- Shuts a greasing window in the front of a welding gun's actuator, and shields the aluminium face round it from weld spatter.
- Datum: the middle of the face's width, with heights from its lower end.
- The face is flat, 64 wide and 345 high. The window is 25 across, at height 275.
- Twelve M4 threads, 7.4 deep, in two rows 48 apart; heights 30 to 315 in steps of 57.
- Above the face, a gear case stands out by 11 mm.
- Opened for each greasing, with the gun on the robot.
- No load, no pressure behind it.
- 1,500 a year.

Spatter burns into aluminium but is easily knocked off zinc-plated steel, so the cover is a flat piece of 2 mm DC01 sheet. It is laser-cut, brushed and plated, with nothing to bend.

It measures 62 by 329. That leaves 1 mm of the face at each side, and 8 mm at each end, which keeps it off the gear case above. The corners have a radius of 3.

Twelve holes of 4.5 take the M4 screws. At a pitch of 57 the thin sheet lies flat without a gasket. The price is a dozen screws to undo for one small window; a separate lid over the window would save time at each greasing, but adds a piece and a joint for spatter to settle in.

CAD program (CadQuery, mm):

```python
"""Actuator cover. It lies on the actuator's face at x = 602, with y = 0 in the middle of the width; z = 0 is 140 above the face's lower end."""

import cadquery as cq

CLEARANCE = {3: 3.4, 4: 4.5, 5: 5.5, 6: 6.6, 8: 9, 10: 11, 12: 13.5, 16: 17.5, 20: 22}  # ISO 273


def grid(us, vs):
    return [(u, v) for u in us for v in vs]


ACTUATOR_FRONT = 602
ACTUATOR_COVER = [(-31, -132), (31, -132), (31, 197), (-31, 197)]
CORNER_RADIUS = 3
THICKNESS = 2
SCREW_SIZE = 4
ACTUATOR_COVER_SCREWS = grid((-24, 24), range(-110, 176, 57))

result = (
    cq.Workplane("YZ", origin=(ACTUATOR_FRONT, 0, 0))
    .polyline(ACTUATOR_COVER)
    .close()
    .extrude(THICKNESS)
    .edges("|X")
    .fillet(CORNER_RADIUS)
    .faces(">X")
    .workplane(origin=(ACTUATOR_FRONT + THICKNESS, 0, 0))
    .pushPoints(ACTUATOR_COVER_SCREWS)
    .hole(CLEARANCE[SCREW_SIZE])
)
```
